This piece joins the shaft of a pneumatic swing table to its table and takes the blow at each end of the 170 to 190° stroke.

Heights from the housing's rear face:
- shaft: 8 mm, from 14.7 to 31, with a flat 3 mm from the axis above 21.5;
- a 17.6 × 4.6 × 5 clamp piece bears on that flat at 24.5, with two M2.5 screws 13 mm apart; it faces 95° from the part that meets the stops, counter-clockwise seen from the table, and goes in through an 18 × 5 mm window at 24.5 in the housing wall that holds the stop screws;
- stop screws: 3.8 mm tips at 17, 9.5 mm either side of the axis; at nominal stroke they end 2.5 mm short of the axis plane. Shock 2,000 N;
- table bearing 20 × 32 × 7, from 28 to 35; its inner ring is 23.8 mm outside;
- table seat at 35.05, with four M4 screws and two 4 mm dowels on a 14 mm circle, carrying 19 N m; counted the same way from the part that meets the stops, the screws are at 0, 90, 180 and 270° and the dowels at 45 and 225°;
- housing cavity 29.5 mm across; a fixed bearing below ends at 14.3.

Make 3,000 a year.

The stop tips would dent a soft surface, so I choose C45 and harden the striking finger. Bearing journal and shaft bore are turned in one chucking to run true; pocket and finger are milled.

The finger is 5 mm wide, to land flat on tips 2.5 mm short of the axis plane. It is 5.7 mm high and hangs from a 27 mm drum, which supports it along its length. Shear is 2,000/(5 × 5.7) = 70 MPa. Bending is higher: the tips strike 3.5 mm below the drum, and if the drum alone held the 7.5 mm of finger beyond the hub, it would be 2,000 × 3.5/(7.5 × 5²/6) = 224 MPa, below the 300 MPa or so at which C45 yields even unhardened. But the blows come from alternate sides, stroke after stroke, and the 0.5 mm corner radius under the drum raises the stress about 1.5 times, to 336 MPa. Unhardened C45 endures only some 250 MPa of that, hardened over 400 MPa, so the hardening must run past this corner into the drum. The 2.7 mm root radii end 7 mm from the axis, before the tip's inner edge at 7.6 mm.

The clamp pocket's floor lies 2.7 mm from the axis, 0.3 mm below the shaft's flat, so the clamp presses on the shaft and not on the lever.

A 23 mm shoulder touches only the bearing's inner ring, and the drum stops 0.2 mm lower to clear the outer one. Dowel holes are 3.99 mm for a press fit. Nickel plating protects the surface.

CAD program (CadQuery, mm):

```python
"""Stop lever. Z = 0 is its lower end, 14.8 mm above the housing's rear face; +Z points to the table, the finger to +X."""

import math
import cadquery as cq

drill_point = 140
edge_break = 0.3
lead_in = 0.5
swing = 180
trim = 5  # each end, each way
window_len, window_w, window_z = 18, 5, 24.5  # the housing's window, which passes the clamp piece, its screws and the driver; the clamp pocket has the same size and height
tight = 0.01  # interference of a pressed bearing ring or pin
table_bearing = (20, 23.8, 29.5, 32, 7)  # 6804: takes up to 1000 N with the side load, static rating 2320 N; it locates the rotor
lever_journal_d, *_, neck_seat_len = table_bearing
neck_seat_z = 28
seat_relief = 0.2
nose_d = 8
nose_flat_depth = 1
lever_z, drum_d, abutment_d = 14.8, 27, 23
finger_w, finger_len, finger_root = 5, 5.7, 2.7
lever_hub_d, quench_r = 12, 0.5
clamp_pitch, clamp_gap = 13, 0.3
clamp_angle = 180 - (swing / 2 - trim)  # from the finger: the clamp faces the window at the end of the shortest swing
ring_z = neck_seat_z + neck_seat_len
hub_z = ring_z + 0.05  # the table seats on the lever; its hub only shuts the inner ring in
lever_len = hub_z - lever_z
table_screw_circle = 14
table_pin_d = 4
lever_thread = (4, 5.9, 3.3, 7, 4.4, 180)
lever_pin_hole = (table_pin_d - tight, 6, 3.8, 6.7, 4.6, 180)  # press fit
clamp_thread = (2.5, 5.5, 2.05, 6.5, 2.9, drill_point)


def polar(r, angle):
    return (r * math.cos(math.radians(angle)), r * math.sin(math.radians(angle)))


def bolt_circle(d, count, start=0):
    return [polar(d / 2, start + k * 360 / count) for k in range(count)]


def pair(pitch):
    return (-pitch / 2, pitch / 2)


table_screws = bolt_circle(table_screw_circle, 4)
table_pins = bolt_circle(table_screw_circle, 2, 45)
lever_shoulder_z = neck_seat_z - lever_z
journal_r = (lever_journal_d + tight) / 2
lever_outside = [(journal_r - edge_break, lever_len), (journal_r, lever_len - edge_break), (journal_r, lever_shoulder_z), (abutment_d / 2, lever_shoulder_z),
                 (abutment_d / 2, lever_shoulder_z - seat_relief), (drum_d / 2, lever_shoulder_z - seat_relief), (drum_d / 2, 0)]
lever_bore = [(nose_d / 2 + lead_in, 0), (nose_d / 2, lead_in), (nose_d / 2, lever_len)]
nose_flat_r = nose_d / 2 - nose_flat_depth
clamp_floor_r = nose_flat_r - clamp_gap
clamp_z = window_z - lever_z


def turned(outline):
    """The solid of a turned outline, given as (r, z) corners."""
    return cq.Workplane("XZ").polyline(outline).close().revolve(360, (0, 0, 0), (0, 1, 0))


def cutter(size):
    """The room that a hole takes, from its mouth at the origin toward -Z."""
    d, depth, drill, drilled, mouth, point_angle = size
    point = drill / 2 / math.tan(math.radians(point_angle / 2))
    return turned([(0, 0), (mouth / 2, 0), (d / 2, (d - mouth) / 2), (d / 2, -depth),
                   (drill / 2, -depth), (drill / 2, -drilled), (0, -drilled - point)])


def holes(plane, points, size):
    """The room of equal holes at points of a plane."""
    tool = cutter(size).val()
    return cq.Workplane(plane).pushPoints(points).eachpoint(lambda loc: tool.moved(loc), True)


def facing(angle, distance):
    """A plane beside the axis that looks outward: its x runs across the axis and its y along it."""
    return cq.Plane(origin=(*polar(distance, angle), 0), xDir=(*polar(1, angle + 90), 0), normal=(*polar(1, angle), 0))


def finger_surround():
    """What is milled from the drum to leave the hub and its finger."""
    finger = cq.Workplane("XY").box(drum_d / 2 + 2, finger_w, finger_len, centered=(False, True, False))
    kept = (
        cq.Workplane("XY")
        .circle(lever_hub_d / 2)
        .extrude(finger_len)
        .union(finger)
        .edges("|Z")
        .edges("<X")
        .fillet(finger_root)
        .union(cq.Workplane("XY", origin=(0, 0, finger_len)).circle(drum_d).extrude(1))
        .edges(cq.selectors.BoxSelector((-20, -20, finger_len - 0.1), (20, 20, finger_len + 0.1), boundingbox=True))
        .fillet(quench_r)
    )
    return cq.Workplane("XY").circle(drum_d - 1).extrude(finger_len).cut(kept)


clamp_plane = facing(clamp_angle, clamp_floor_r)
clamp_pocket = cq.Workplane(clamp_plane).center(0, clamp_z).slot2D(window_len, window_w).extrude(drum_d)
top_plane = cq.Plane(origin=(0, 0, lever_len), xDir=(1, 0, 0), normal=(0, 0, 1))

result = (
    turned(lever_outside + lever_bore)
    .cut(finger_surround())
    .cut(clamp_pocket)
    .cut(holes(clamp_plane, [(x, clamp_z) for x in pair(clamp_pitch)], clamp_thread))
    .cut(holes(top_plane, table_screws, lever_thread))
    .cut(holes(top_plane, table_pins, lever_pin_hole))
)
```
